We need a fence that keeps fingers and weld spatter out of an open gear pair under a turntable. 400 a year.

Datum: the table's axis, on the deck, z up.

- Gear: tip radius 74, z 10 to 28.
- Pinion: centred at x −90, tip radius 20; its end screw rises to z 40.
- Turntable: radius 160, underside at z 48, turning.
- Screw heads on the deck, 10 mm across and 6 high: at x −71.2 and −144.8, y ±36.8. The first two may not be touched by the fence.
- A brush holder, 42 mm across, stands at x 95, y 44.
- The deck ends at y ±75, where its edges are bent down with an outer radius of 9.5 mm.
- Two separate tabs, 3 mm thick and 16 wide, lie on the deck along y = 0 and join the fence to M4 screws at x −144 and +87.

It carries no load beyond a careless hand.

The turntable already makes a lid, so the part is only a wall. It is one strip of 1.52 mm DC01, laser cut, rolled at both ends and closed by a weld in a straight flank. No die is needed.

Two arcs joined by tangents follow the gears. The large one has an inner radius of 76 mm, 2 mm off the gear's tips, and its outside leaves 6 mm to the brush holder.

The small end has a radius of 43 mm, far more than the pinion needs. Wrapped 2 mm round the pinion, the flanks would run through the screw heads at x −71; at 43 mm they pass about 11 mm outside them.

The wall is 46 mm high, which leaves a 2 mm slit under the turning table: too narrow for a finger, with no rubbing.

The foot isn't straight everywhere. At y ±76 the wall hangs past the deck's rounded edges, and along some 80 mm on each side a straight foot would leave a gap under it, 4.7 mm at its widest. A finger couldn't reach the gear through it, as the teeth begin 10 mm higher, but spatter could get in. So the wall has a tongue on each side, 60 mm wide where it starts, which follows the deck's edge down. The front one ends in a blunt point 8.5 mm below the deck's top, and leaves a slit of 0.7 to 1.1 mm, narrower than the one under the table.

The rear tongue is cut off at 2 mm. There the torch arm's plate lies against the deck's bent-down edge, with its top 3 mm below the deck's, so the tongue ends 1 mm above it and the plate covers the rest. Both tongues are laser cut with the strip; the closing weld stays clear of them.

The part in CadQuery (millimetres):

```python
"""Guard."""

from math import asin, cos, degrees, radians, sin
import cadquery as cq

SKIN = 1.52
MODULE = 2
GEAR_TEETH = 72
PINION_TEETH = 18
PINION_X = -MODULE * (GEAR_TEETH + PINION_TEETH) / 2
GUARD_R = 76
GUARD_NOSE = 43
GUARD_H = 46
TONGUE_X, TONGUE_H, REAR_TONGUE_H = 30, 8.5, 2  # tongues close the gaps at the deck's rounded edges; the rear one stays above the arm's plate


def polar(r, angle, x=0):
    return x + r * cos(radians(angle)), r * sin(radians(angle))


GUARD_TANGENT = 90 + degrees(asin((GUARD_R - GUARD_NOSE) / -PINION_X))


def make_guard():
    guard = cq.Workplane("XY", origin=(0, 0, -TONGUE_H - 1))
    for t in (SKIN, 0):
        big = lambda a: polar(GUARD_R + t, a)
        small = lambda a: polar(GUARD_NOSE + t, a, PINION_X)
        guard = (
            guard.moveTo(*big(-GUARD_TANGENT))
            .threePointArc(big(0), big(GUARD_TANGENT))
            .lineTo(*small(GUARD_TANGENT))
            .threePointArc(small(180), small(-GUARD_TANGENT))
            .close()
        )
    guard = guard.extrude(TONGUE_H + 1 + GUARD_H)

    low, far = -2 * TONGUE_H, 2 * GUARD_R
    # all that lies under the foot, but for the tongues
    under = (
        cq.Workplane("XZ")
        .polyline([(-far, low), (far, low), (far, 0), (TONGUE_X, 0), (0, -TONGUE_H), (-TONGUE_X, 0), (-far, 0)])
        .close()
        .extrude(far, both=True)
    )
    rear = cq.Workplane("XY", origin=(0, GUARD_R, -REAR_TONGUE_H - TONGUE_H)).box(
        2 * TONGUE_X, TONGUE_X, TONGUE_H, centered=(True, True, False)
    )
    return guard.cut(under).cut(rear)


result = make_guard()
```
